A resolver in a servomotor is turned to electrical zero and then has to stay there for good. Design what locks it.

Datum is the rear face of its carrier, a steel hub 70 mm across with four M3 threads on a 63 mm circle at 45°. The resolver's flange is 57 mm across and stands 0.3 mm above that face. Behind the flange the casing is 52 mm across, and a plug socket on its end stays within that circle. The clamp goes on over both after the resolver is in place.

The screws are M3 x 10 with 5.5 mm heads, secured with thread lock and tightened to 0.5 N m, and should find at least 6 mm of thread. While they are loose, the resolver must turn freely beneath. It's a dry space at about 100 °C with some vibration. We need 6,000 a year.

A flat ring does this, so it is stamped from 3 mm DC01 sheet, tumbled and zinc plated.

The bore is 53 mm. It passes over the casing and its socket with 0.5 mm a side, and still covers 2 mm of the flange all round. The outside is 73 mm. That leaves 3.3 mm of metal on both sides of each 3.4 mm screw hole.

Because the flange stands 0.3 mm above the carrier, the ring rests on the flange alone and all the screw force goes into it. Each screw gives about 0.5 / (0.2 × 0.003) = 0.8 kN, some 3 kN together. With thinner sheet the ring would bend more between flange and screws, which lie 3 mm outside the flange's edge.

At 3 mm thick the screws still reach 6.7 mm into the carrier. The ring is round and has no slots, since the resolver itself turns.

The part in OpenSCAD (millimetres):

```openscad
// Resolver clamp. z = 0 is its face on the resolver's flange, 0.3 above the carrier's rear face; z points away from the carrier.

$fn = 96;

CLAMP_T = 3;
CLAMP_BORE = 53;
CLAMP_D = 73;
CLAMP_CIRCLE = 63;
CLAMP_SCREW = 3;  // tightened to 0.5 N m
CLEARANCE = 3.4;  // hole for CLAMP_SCREW

module on_circle(diameter, count = 4, start = 0) {
    for (k = [0 : count - 1])
        rotate(start + 360 * k / count)
            translate([diameter / 2, 0])
                children();
}

linear_extrude(CLAMP_T)
    difference() {
        circle(d = CLAMP_D, $fn = 192);
        circle(d = CLAMP_BORE, $fn = 192);
        on_circle(CLAMP_CIRCLE, start = 45)
            circle(d = CLEARANCE);
    }
```
